Up to 48 fibre pigtails, each 0.9 mm thick, run in loose loops over the floor of a splice drawer, and six of these parts in each box keep them down and in place, which makes 30,000 a year. Each sits on flat, powder-coated steel without holes, within a 30 x 30 mm area and under 36 mm of height, and carries only the fibres' own spring. The installer must be able to lay a fibre in at mid-length, since both of its ends may already be connected, and no edge may nick it.

A closed ring would need the fibre's end, so two fingers reach over the run from opposite sides. They stand 4 mm apart and overlap by about 6 mm: a fibre is woven in between them, but a loop can't spring straight out. The passage is about 14.8 mm wide and 6.8 mm high, 100 mm² against some 39 mm² for 48 pigtails.

The guide is moulded in PA6, which lets the fingers give without breaking. Windows through the base let posts of the mould form the fingers' undersides, so no side cores are needed. Walls are 1.6 mm throughout, with rounded bends and 1 degree of draft, except on the sides of the fingers and uprights.

Square edges would miss the need that no edge may nick a fibre: it rubs along the fingers and their uprights, and round the deck and its windows, and the fingers' lower edges and the uprights' inner ones would lie on the mould's parting line, where flash forms. So the fingers and uprights have a 0.5 mm radius on their edges, and the upper rims of the deck and windows a 0.5 mm chamfer. The mould's posts are 0.6 to 0.75 mm wider than the fingers and uprights on each side, and reach 0.6 mm round both to form the lower and inner radii, which puts the parting line on their flat sides. For this the windows run 0.6 mm further out beside the uprights' feet, and the uprights' sides stand without draft, since the posts draw downward.

With no holes in the floor, it is held by double-sided tape. The 22 mm square base keeps about 323 mm² for that after the windows.

CAD program (FreeCAD, mm):

```python
"""Fibre guide. Two staggered fingers overlap, so that a fibre is woven in without threading its end."""

import math

import FreeCAD as App
import Part
from FreeCAD import Vector

CORNER_R = 2
GUIDE_BASE, GUIDE_WALL, GUIDE_H = 22, 1.6, 10
FINGER_W, FINGER_L, FINGER_AT = 5, 12, (4.5, -3)
DRAFT = 1
EDGE = 0.5  # radius on the fingers and uprights, chamfer on the deck's rims, so that none nicks a fibre
WRAP = 0.6  # the mould's posts reach this far round the uprights, to form their inner radii


def make_pair(part):
    """The part and its copy, half a turn round."""
    return part.fuse(part.rotated(Vector(0, 0, 0), Vector(0, 0, 1), 180))


def make_block(width, length, height, y=FINGER_AT[1]):
    """A straight block, centred on the finger's x and the given y."""
    corner = Vector(FINGER_AT[0] - width / 2, y - length / 2, 0)
    return Part.makeBox(width, length, height, corner)


def make_arch(width, length, height, y, radius):
    """A drafted block, centred likewise, with its upper edge at -Y rounded."""
    inset = height * math.tan(math.radians(DRAFT))
    dx, dy = width / 2, length / 2
    # A wedge narrows along Y, so it is stood upright
    block = Part.makeWedge(
        -dx, 0, -dy, -dy + inset, -dx + inset,
        dx, height, dy, dy - inset, dx - inset,
    )
    block = block.rotated(Vector(0, 0, 0), Vector(1, 0, 0), 90)
    block = block.translated(Vector(FINGER_AT[0], y, 0))
    top = max(block.Faces, key=lambda f: f.CenterOfMass.z)
    edge = min(top.Edges, key=lambda e: e.CenterOfMass.y)
    return block.makeFillet(radius, [edge])


def make_guide_window(wrap=0):
    """The room under a finger, open through the base."""
    return make_arch(
        FINGER_W + 1.5,
        FINGER_L + wrap,
        GUIDE_H - GUIDE_WALL,
        FINGER_AT[1] + GUIDE_WALL - wrap / 2,
        GUIDE_WALL,
    )


def make_window_flare():
    """Chamfers a window's upper rim, and trims the upright's foot to the same slope."""
    grow = 2 * (GUIDE_WALL + EDGE)
    flare = make_block(
        FINGER_W + 1.5 + grow,
        FINGER_L + WRAP + grow,
        GUIDE_H,
        FINGER_AT[1] + GUIDE_WALL - WRAP / 2,
    )
    rim = [e for e in flare.Edges if e.CenterOfMass.z < 0.01]
    return flare.makeChamfer(2 * GUIDE_WALL, rim)


def make_base_outline(z):
    """The base's drafted outline at height z."""
    radius = CORNER_R - z * math.tan(math.radians(DRAFT))
    c = GUIDE_BASE / 2 - CORNER_R
    arcs = [
        Part.makeCircle(radius, Vector(x, y, z), Vector(0, 0, 1), 90 * i, 90 * i + 90)
        for i, (x, y) in enumerate([(c, c), (-c, c), (-c, -c), (c, -c)])
    ]
    edges = []
    for arc, following in zip(arcs, arcs[1:] + arcs[:1]):
        start = arc.valueAt(arc.LastParameter)
        end = following.valueAt(following.FirstParameter)
        edges += [arc, Part.makeLine(start, end)]
    return Part.Wire(edges)


# The posts draw downward past the uprights, so the sides are cut straight, without draft
sides = make_block(FINGER_W, 2 * FINGER_L, 2 * GUIDE_H)

finger = make_arch(FINGER_W + 1, FINGER_L, GUIDE_H, FINGER_AT[1], 2 * GUIDE_WALL)
finger = finger.common(sides).cut(make_guide_window())

# Both sides' outlines and the tip's edges, but not those on the ground
finger_edges = []
for edge in finger.Edges:
    c = edge.CenterOfMass
    on_side = abs(c.x - FINGER_AT[0]) > FINGER_W / 2 - 0.01
    on_tip = c.y > FINGER_AT[1]
    if c.z > 0.01 and (on_side or on_tip):
        finger_edges.append(edge)
finger = finger.makeFillet(EDGE, finger_edges)

# Carries the rounding of an upright's foot; it lies just inside the upright, which hides the rest of it
foot = make_block(FINGER_W - 0.2, FINGER_L - 0.2, 2 * GUIDE_WALL)
uprights = [e for e in foot.Edges if abs(e.CenterOfMass.z - GUIDE_WALL) < 0.01]
foot = foot.makeFillet(EDGE, uprights)

base = Part.makeLoft([make_base_outline(0), make_base_outline(GUIDE_WALL)], True, True)
deck_rim = [e for e in base.Edges if e.CenterOfMass.z > GUIDE_WALL - 0.01]
base = base.makeChamfer(EDGE, deck_rim)

# The feet's roots are the only edges on the deck inside its rim
inside = GUIDE_BASE / 2 - 1.5
guide = base.fuse(make_pair(foot)).removeSplitter()
roots = [
    e
    for e in guide.Edges
    if abs(e.CenterOfMass.x) < inside
    and abs(e.CenterOfMass.y) < inside
    and abs(e.CenterOfMass.z - GUIDE_WALL) < 0.1
]
guide = guide.makeFillet(0.7, roots)
guide = guide.cut(make_pair(make_guide_window(WRAP)))
guide = guide.cut(make_pair(make_window_flare()))
guide = guide.fuse(make_pair(finger)).removeSplitter()

result = guide
Part.show(result)
```
